In an oil-filled 1.5 kW induction motor, this part carries the rotor's current through and round a laminated core.

- Core: 79.4 mm outside, 30 mm bore, 125 mm long.
- Its 28 slots start 24.9 mm from the axis. They widen from 2.2 to 4.2 mm, then reach the surface through a 1.2 mm neck. They twist by 10° from end to end, and their edges at the end faces are rounded 0.5 mm.
- Duty: four poles, 50 Hz; 10.0 N m at 1,435 rpm, and about 20 N m from rest.
- Room: the stator's bore is 80 mm, and 40 mm is free beyond each end of the core. The shaft is up to 32 mm thick there.
- It must stir the oil that falls on the rotor's ends.
- The finished rotor must be balanced at both ends.
- 3,000 a year are needed.

Twenty-eight twisted bars must join two end rings without loose joints, so the cage is pressure die-cast straight through the core.

With four poles and 28 bars, a ring carries 1 / (2 × sin 12.86°) = 2.25 times a bar's current. Each ring is 7 mm long with a 42 mm bore, about 128 mm² in section against a bar's 44, so it is loaded less than the bars. The bore also leaves 6 mm of bare core face all round, where the die clamps the core.

Each ring has eight radial fins, 13 × 4 mm and 10 mm high, to stir the oil. Eight 5 mm pegs between them serve for balancing. Both have draft and 1 mm root fillets.

The metal must be settled first. At 1,435 rpm the slip is 65 / 1,500 = 4.3%, and the cage loses 0.043 × 10.0 × 157 = 68 W. That assumes 99.7% aluminium. The listed A380 conducts less than half as well, so both would more than double. The foundry must pour the pure metal, or the motor must be rated again.

The part in CadQuery (millimetres):

```python
"""Rotor cage. Pressure die-cast into the core."""

import math
import cadquery as cq

STATOR_BORE = 80
STACK_L = 125
AIR_GAP = 0.3
LAMINATION_T = 0.5
ROTOR_D = STATOR_BORE - 2 * AIR_GAP
BARS, SKEW, BAR_NECK = 28, 10, 1.2
END_PACKET, BAR_ROOT_R = 2 * LAMINATION_T, 0.5  # the outermost sheets' slot edges are coined, so that each bar runs into its ring with a fillet
BAR_TOP, BAR_FOOT = (36.5, 2.1), (26, 1.1)  # distance from the axis and radius of a bar's two round ends
END_RING_BORE, END_RING_D, END_RING_L, FINS, FIN_L, FIN_W, FIN_T, FIN_ROOT_R = 42, ROTOR_D, 7, 8, 10, 13, 4, 1
PEG_D, PEG_L = 5, 8  # between the fins, for balancing
CORE_DRAFT = 2


def tan(degrees):
    return math.tan(math.radians(degrees))


def polar(radius, degrees, place=0):
    """A point on a circle whose centre lies on X."""
    return place + radius * math.cos(math.radians(degrees)), radius * math.sin(math.radians(degrees))


def bar_outline(diameter):
    """Two circles on X and the tangents between them, with a neck out to the diameter."""
    (far, far_r), (near, near_r) = BAR_TOP, BAR_FOOT
    lean = math.degrees(math.acos((near_r - far_r) / (far - near)))
    neck = math.degrees(math.asin(BAR_NECK / 2 / far_r))
    mouth = math.degrees(math.asin(BAR_NECK / diameter))
    return (
        cq.Workplane("XY")
        .moveTo(*polar(far_r, -lean, far))
        .threePointArc(polar(far_r, -(lean + neck) / 2, far), polar(far_r, -neck, far))
        .lineTo(*polar(diameter / 2, -mouth))
        .threePointArc((diameter / 2, 0), polar(diameter / 2, mouth))
        .lineTo(*polar(far_r, neck, far))
        .threePointArc(polar(far_r, (lean + neck) / 2, far), polar(far_r, lean, far))
        .lineTo(*polar(near_r, lean, near))
        .threePointArc((near - near_r, 0), polar(near_r, -lean, near))
        .close()
        .val()
    )


def bars_outline(diameter, z=0):
    """All the rotor's slots, each with a narrow neck to the air gap."""
    bar = bar_outline(diameter)
    return (
        cq.Workplane("XY", origin=(0, 0, z))
        .polarArray(0, 0, 360, BARS)
        .eachpoint(lambda loc: bar.moved(loc), True)
    )


def rotor_end_packet(blank):
    """The sheets at an end of the core, whose face lies on z = 0."""
    slots = bars_outline(ROTOR_D + 2).extrude(END_PACKET)  # open to the outside
    return (
        blank.cut(slots)
        .faces("<Z")
        .edges()
        .filter(lambda edge: edge.Center().Length < ROTOR_D / 2 - AIR_GAP)
        .fillet(BAR_ROOT_R)
    )


def cage_ends():
    """Both end rings with their stirring fins and balancing pegs."""
    inner, outer, lean = END_RING_BORE / 2, END_RING_D / 2, END_RING_L * tan(3)
    top = STACK_L + END_RING_L
    ring = (
        cq.Workplane("XZ")
        .polyline([(inner, STACK_L), (outer, STACK_L), (outer - lean, top), (inner + lean, top)])
        .close()
        .revolve(360, (0, 0, 0), (0, 1, 0))
        .faces(">Z")
        .edges()
        .fillet(1)
    )
    fins = (
        cq.Workplane("XY", origin=(0, 0, top))
        .polarArray((inner + outer) / 2, 0, 360, FINS)
        .slot2D(FIN_W, FIN_T)
        .extrude(FIN_L, taper=CORE_DRAFT)
    )
    pegs = (
        cq.Workplane("XY", origin=(0, 0, top))
        .polarArray((inner + outer) / 2, 180 / FINS, 360, FINS)
        .circle(PEG_D / 2)
        .extrude(PEG_L, taper=CORE_DRAFT)
    )

    def is_root(edge):
        # the ring's own edges are centred on the axis
        centre = edge.Center()
        return abs(centre.z - top) < 1e-4 and math.hypot(centre.x, centre.y) > inner

    end = ring.union(fins).union(pegs).edges().filter(is_root).fillet(FIN_ROOT_R)
    return end.union(end.mirror("XY", (0, 0, STACK_L / 2)))


blank = cq.Workplane("XY").circle(ROTOR_D / 2).extrude(END_PACKET)
roots = blank.cut(rotor_end_packet(blank))
far_roots = (
    roots.rotate((0, 0, 0), (1, 0, 0), 180)
    .rotate((0, 0, 0), (0, 0, 1), SKEW)
    .translate((0, 0, STACK_L))
)

# skewed from end packet to end packet
bars = bars_outline(ROTOR_D, END_PACKET).twistExtrude(STACK_L - 2 * END_PACKET, SKEW)

result = cage_ends().union(roots).union(far_roots).union(bars)
```
